Job: the outward half of a toy robot's left forearm, which joins a fixed elbow to a fist. Both are held only by being closed in.

Sizes from the centre of the elbow face: y along the forearm, x up, z outward.
- Elbow: a six-sided neck with corners on a 9.3 mm radius, at 0, 72, 144, 180, 252 and 324 degrees from up to outward. Behind it comes a flange of 11 mm radius at y 1.75 to 3.3. The upper arm's disc, 14.3 mm in radius, lies against the face.
- Fist: a neck of 21.6 (x) by 16.8 mm leaves at y 47.6. Its flange, 24.4 mm wide and up to 21.6 mm deep, lies at y 44.1 to 45.6.
- Inner half: meets at z = 0. Posts of 4.8 mm with 1.8 mm pilots stand 1.2 mm past the seam at (x, y) -9.4, 31.5; -12, 9; and 9, 8.5. There is a 2.3 mm socket at 11.5, 38 and a rebate 0.9 mm deep along the seam.
- Screws: three 2.3 x 8 mm pan-head tapping screws, with heads 4.4 mm across.
- 17 N at the hand gives 1.05 N m at the elbow.
- 100,000 a year, closed from this side.

Closing the shell has to lock both neighbours, so each end wall is cut to fit a neck and traps the flange behind it. At the elbow the moment is taken between the disc's rim on one side and the flange on the other, about 24 mm apart: 1,050 / 24 = 44 N on a 1.6 mm wall. The six-sided opening has 0.08 mm of room on each flat and stops the arm turning.

The half is an ABS barrel, up to 18.2 mm in radius without its raised details, and it draws straight off its core.

Three screw tubes start here, with the heads recessed. Two stand near the elbow, above and below the neck, where the halves are forced apart. Their sockets are 5.2 mm for 4.8 mm posts, so they only clamp. A 2.2 mm peg and a tongue 0.8 mm high do the locating. That way five features do not fight over one position, and the seam stays flush.

The model, in build123d:

```python
"""Left forearm outer.

x is up, y along the forearm and z outward. The elbow face lies at y = 10 (REAR), so every y here is 10 more than in the brief.
Where gun is true, the functions draw the right forearm, which holds a dart launcher and has z inward; it is not built here.
"""

import functools
import math
from build123d import *

WALL = 1.6
DRAFT = 1.0
PIN_DRAFT = 0.9
BORE_DRAFT = 0.6
PAST = 0.5  # how far a room reaches past its seam
FIT = 0.1  # on diameter, in locating sockets
LEAD_IN = 0.3
LIP, LIP_H = 0.8, 0.8  # a seam's tongue stands so far inside the skin, and so high
DOWEL_D, DOWEL_L, DOWEL_BOSS = 2.2, 2.5, 4.6  # pegs that locate two halves
PILOT, PILOT_DEPTH, CLEAR, COUNTERBORE = 1.8, 16.5, 2.5, 4.8
POST, SHOULDER, TUBE = 4.8, 6.2, 7.2
SPIGOT, FLOOR = 1.2, 1.5  # how deep a post enters its socket; what is left under the screw's head
CLOSE, FREE = (POST + FIT, CLEAR), (5.2, 2.7)  # socket and clearance hole of a tube that locates its post, and of one that only clamps it
ROLL = 36
ELBOW_KEY = 9.3
REAR = 10
FOREARM = ((REAR, 13.9), (14, 16), (21, 17.7), (30, 18.2), (42, 17.2), (55, 15))
CUFF = ((49.3, 15), (51, 17), (53.8, 17.5), (56.2, 16.5), (57.6, 14.4))
SPINE = [(-1, 11), (3.3, 11), (3.9, 42.5), (1.9, 44.5), (1.9, 51), (-1, 51)]  # the raised strip on the left one: across, along
GUN = ((REAR, 13.9), (14, 16), (21, 17.7), (29, 18.2), (39, 17.9), (50, 16.6), (57.5, 15.6), (60.5, 14.7))
HUMP = [(12, 22), (19.6, 25), (21.6, 29), (21.6, 39), (20.4, 40), (22.3, 41.8), (19.4, 54), (15, 57.5), (10, 57.5)]
HUMP_Z = 5.6
DISC_Y, DISC = 29, ((0, 16), (6.2, 16), (5.7, 19.3), (5.1, 19.8), (4.2, 19.8), (3.7, 19), (0, 19))
FOREARM_SCREWS = [(-9.4, 41.5), (-12, 19), (9, 18.5)]  # the two at the elbow clamp its key from both sides
FOREARM_DOWEL = (11.5, 48)  # this peg and the stepped seam locate the halves
FOREARM_LIPS = {False: ((-25, 25, 13, 48),), True: ((-25, 0, 13, 46), (0, 25, 13, 21.5))}  # left, and right with the launcher
WRIST = (10.8, 8.4)  # half sizes of the fist's neck


def tan(degrees):
    return math.tan(math.radians(degrees))


def polar(radius, degrees):
    return radius * math.cos(math.radians(degrees)), radius * math.sin(math.radians(degrees))


def outline(points, z=0, inset=0):
    """A closed wire at height z through corners (x, y) or (x, y, radius), set in by inset."""
    area = sum(a[0] * b[1] - a[1] * b[0] for a, b in zip(points, [*points[1:], points[0]]))
    points = list(points if area > 0 else points[::-1])
    corners = []
    for a, b, c in zip([points[-1], *points], points, [*points[1:], points[0]]):
        p = Vector(b[0], b[1], z)
        u, v = (p - Vector(a[0], a[1], z)).normalized(), (Vector(c[0], c[1], z) - p).normalized()
        turn = math.atan2(u.cross(v).Z, u.dot(v))
        inward = Vector(0, 0, 1).cross(u + v).normalized()
        p += inward * inset / math.cos(turn / 2)
        r = math.copysign(max(b[2] - math.copysign(1, turn) * inset, 0.2), turn) if len(b) > 2 else 0
        corners.append((p - u * r * math.tan(turn / 2), p + inward * r * (1 / math.cos(turn / 2) - 1), p + v * r * math.tan(turn / 2)))
    edges = []
    for (a, m, b), (c, _, _) in zip(corners, [*corners[1:], corners[0]]):
        edges += [Edge.make_line(b, c)] if a == b else [Edge.make_three_point_arc(a, m, b), Edge.make_line(b, c)]
    return Wire(edges)


def prism(points, z0, z1, draft=DRAFT, inset=0):
    """An outline drawn from z0 to z1; it narrows on its way by the draft (and widens by a negative one)."""
    return Solid.make_loft([outline(points, z0, inset), outline(points, z1, inset + tan(draft) * abs(z1 - z0))], ruled=True)


def oblong(x0, x1, y0, y1, r=0):
    return [(x, y, r) if r else (x, y) for x, y in ((x0, y0), (x1, y0), (x1, y1), (x0, y1))]


def turned(profile, at=(0, 0), way="z"):
    """A profile of (radius, height) revolved about an axis along z through at, or about x or y."""
    axis = Axis.Z if way == "z" else Axis.X if way == "x" else Axis.Y
    spot = {"z": lambda r, h: (r, 0, h), "x": lambda r, h: (h, r, 0), "y": lambda r, h: (r, h, 0)}[way]
    return Solid.revolve(Face(Wire.make_polygon([spot(r, h) for r, h in profile])), 360, axis).moved(Pos(*at))


def peg(d, z0, z1, at=(0, 0), draft=PIN_DRAFT):
    """A round post or core pin, d across at z0; it narrows towards z1 by the draft (and widens by a negative one)."""
    return turned([(0, z0), (d / 2, z0), (d / 2 - tan(draft) * abs(z1 - z0), z1), (0, z1)], at)


def halved(solid, side, points=None, inset=0, draft=DRAFT):
    """What lies on that side of z = 0 and within a drafted outline."""
    return solid & prism(points or oblong(-300, 300, -300, 300), -side * PAST * (inset > 0), side * 40, draft, inset)


@functools.cache
def barrel(profile, side, inset=0, way="y", at=(0, 0)):
    """The half on that side of z = 0 of a smooth solid of revolution about y or x, with drafted ends; profile: (place, radius)."""
    near = [(profile[max(k - 1, 0)], profile[min(k + 1, len(profile) - 1)]) for k in range(len(profile))]
    rows = [(s, r - inset * math.hypot(1, (b[1] - a[1]) / (b[0] - a[0]))) for (s, r), (a, b) in zip(profile, near)]
    spot = (lambda s, r: Vector(0, s, -side * r)) if way == "y" else (lambda s, r: Vector(s, 0, -side * r))
    rim = Wire.make_polygon([spot(*rows[-1]), spot(rows[-1][0], 0), spot(rows[0][0], 0), spot(*rows[0])], close=False)
    whole = Solid.revolve(Face(Wire([Edge.make_spline([spot(*r) for r in rows]), *rim.edges()])), 360, Axis.Y if way == "y" else Axis.X)
    ends = profile[0][0] + 0.05, profile[-1][0] - 0.05
    return halved(whole, side, oblong(-50, 50, *ends) if way == "y" else oblong(*ends, -50, 50), inset).moved(Pos(*at))


def block(x0, x1, y0, y1, z0, z1):
    return prism(oblong(x0, x1, y0, y1), z0, z1, 0)


def post(at, tip, root, shoulder=None):
    """The boss that a screw cuts its thread in; from the shoulder on it is thick enough to clamp a plate."""
    way, slope = math.copysign(1, root - tip), tan(PIN_DRAFT)
    seat = tip + way * SPIGOT if shoulder is None else shoulder
    step = [] if shoulder is None else [(SHOULDER / 2, seat)]
    nose, wide = POST / 2 - (tan(BORE_DRAFT) * abs(seat - tip) if step else 0), (SHOULDER if step else POST) / 2 + slope * abs(root - seat)
    deep = min(abs(root - tip) - 0.1, PILOT_DEPTH)
    pilot = [(0, root), (0, tip + way * deep), (PILOT / 2 - tan(BORE_DRAFT) * deep, tip + way * deep), (PILOT / 2, tip)]
    return turned([(nose - 0.3, tip), (nose, tip + way * 0.3), (POST / 2, seat), *step, (wide, root), *pilot], at)


def eased(d, mouth, end, at=(0, 0)):
    """The cutter of a plain bore along z, with a lead-in at its mouth."""
    way, r = math.copysign(LEAD_IN, end - mouth), d / 2
    return turned([(0, mouth - way), (r + 2 * LEAD_IN, mouth - way), (r, mouth + way), (r, end), (0, end)], at)


def dowel(at, root):
    """A peg that stands out past the seam."""
    tip, r = -math.copysign(DOWEL_L, root), DOWEL_D / 2
    return turned([(0, tip), (r - LEAD_IN, tip), (r, tip + math.copysign(LEAD_IN, root)), (r, 0), (r + tan(BORE_DRAFT) * abs(root), root), (0, root)], at)


def dowel_socket(at, root):
    return peg(DOWEL_BOSS, 0, root, at, -PIN_DRAFT) - eased(DOWEL_D + FIT, 0, math.copysign(DOWEL_L + 0.5, root), at)


def seam_band(form, stretches, outer, inner, z0, z1):
    """A band from z0 to z1 that follows the seam of form(1, inset) between two insets, within stretches (x0, x1, y0, y1)."""
    slab = lambda inset, more: Solid.extrude(form(1, inset).faces().filter_by(Plane.XY).sort_by(Axis.Z)[0].moved(Pos(0, 0, PAST + z0 - more)), (0, 0, z1 - z0 + 2 * more))
    band = slab(outer, 0) - slab(inner, 1)
    return [solid for stretch in stretches for solid in (band & block(*stretch, -9, 9)).solids()]


def tongue(form, stretches):
    """The inner half of the wall stands on past the seam, into the other half's rebate."""
    return seam_band(form, stretches, LIP, WALL - 0.03, -LIP_H, 0.2)


def rebate(form, stretches, grown=0):
    return seam_band(form, [(x0 - 0.3 - grown, x1 + 0.3 + grown, y0 - 0.3 - grown, y1 + 0.3 + grown) for x0, x1, y0, y1 in stretches], LIP - FIT - grown, WALL + 0.2 + grown, -LIP_H - FIT - grown, 0.2)


def screw_way(at, mouth, out, nose=0, fit=CLOSE):
    """The cutter of a screw tube that ends at mouth: a socket for the post (unless a nose goes on past the mouth), the clearance hole and the counterbore."""
    way = math.copysign(1, out - mouth)
    start, a, b = mouth - way * (nose + 0.01), mouth + way * SPIGOT, mouth + way * (SPIGOT + FLOOR)
    socket, hole, bore = (d / 2 for d in (*fit, COUNTERBORE))
    lead = [(hole + tan(PIN_DRAFT) * nose, start)] if nose else [(socket, start), (socket, a)]
    return turned([(0, start), *lead, (hole, a), (hole, b), (bore, b), (bore + tan(PIN_DRAFT) * abs(out - b), out), (0, out)], at)


def screw_tube(at, mouth, out):
    return peg(TUBE, mouth, out, at, -PIN_DRAFT)


def shell(outside, room, inside, proud=(), seam=Plane.XY, side=1, openings=()):
    """A half shell: the room and the openings are taken out of it but for the ribs and bosses inside. The proud ones also stand out past the seam."""
    with BuildPart() as core:
        add([room, *openings])
        if inside or proud:
            add([*inside, *proud], mode=Mode.SUBTRACT)
    with BuildPart() as half:
        add(outside)
        add(core.part, mode=Mode.SUBTRACT)
        if tips := [tip for boss in proud for tip in (boss - seam * block(-300, 300, -300, 300, 0, side * 300)).solids()]:
            add(tips)
    return half.part


def elbow_key(y0, y1, grown=0):
    """A hexagon about y, with corners on the seams of both the upper arm and the left forearm."""
    corners = [polar(ELBOW_KEY, a + b) for b in (0, 180) for a in (0, ROLL, 90 + ROLL / 2)]
    return prism(corners, -y0, -y1, 0, -grown).moved(Rot(90, 0, 0))


def forearm_form(gun, side, inset=0):
    with BuildPart() as form:
        add(barrel(GUN if gun else FOREARM, side, inset))
        add(prism(HUMP, -side * PAST * (inset > 0), side * (HUMP_Z - inset), 14, inset) if gun else barrel(CUFF, side, inset))
    return form.part


def elbow_hole(gun, grown=0):
    hole = elbow_key(REAR - 1, REAR + WALL + 1, 0.08 + grown).moved(Rot(0, ROLL, 0))
    return hole.mirror(Plane.XY) if gun else hole


def forearm_screws(gun):
    """Each screw's place, and the side that it comes from: the outer one, but for the launcher's front screw."""
    return [(at, -1 if gun and k else 1) for k, at in enumerate(FOREARM_SCREWS)]


def forearm_seam(gun):
    return functools.partial(barrel, GUN if gun else FOREARM), FOREARM_LIPS[gun]


def forearm_half(skin, room, gun, side, inside, openings):
    with BuildPart() as outside:
        add(skin)
        add(turned([(r, side * z) for r, z in DISC], (0, DISC_Y)))
    root, heads = side * 22, [at for at, way in forearm_screws(gun) if way == side]
    posts = [post(at, -side * SPIGOT, root) for at in FOREARM_SCREWS if at not in heads]
    sockets, pegs = ([], [dowel(FOREARM_DOWEL, root)]) if side > 0 else ([dowel_socket(FOREARM_DOWEL, root)], [])
    with BuildPart() as half:
        add(shell(outside.part, room, [*inside, *sockets, *(screw_tube(at, 0, root) for at in heads)], [*posts, *pegs], side=side))
        if side > 0:
            add(tongue(*forearm_seam(gun)))
        else:
            add(rebate(*forearm_seam(gun)), mode=Mode.SUBTRACT)
        add([elbow_hole(gun), *openings, *(screw_way(at, 0, root, fit=FREE) for at in heads)], mode=Mode.SUBTRACT)
    return half.part


def wrist_hole(side, grown=0):
    end, (w, h) = CUFF[-1][0], WRIST
    return prism(oblong(-w - 0.12, w + 0.12, end - 4.6, end + 1), -side, side * (h + 0.1 + grown), DRAFT, -grown)


side = 1

with BuildPart() as skin:
    add(forearm_form(False, side))
    add(prism([(-side * z, y) for z, y in SPINE], 10, 25, 0).moved(Rot(0, 90, 0)) & barrel(FOREARM, side, -0.5))

result = forearm_half(skin.part, forearm_form(False, side, WALL), False, side, [], [wrist_hole(side)])
```
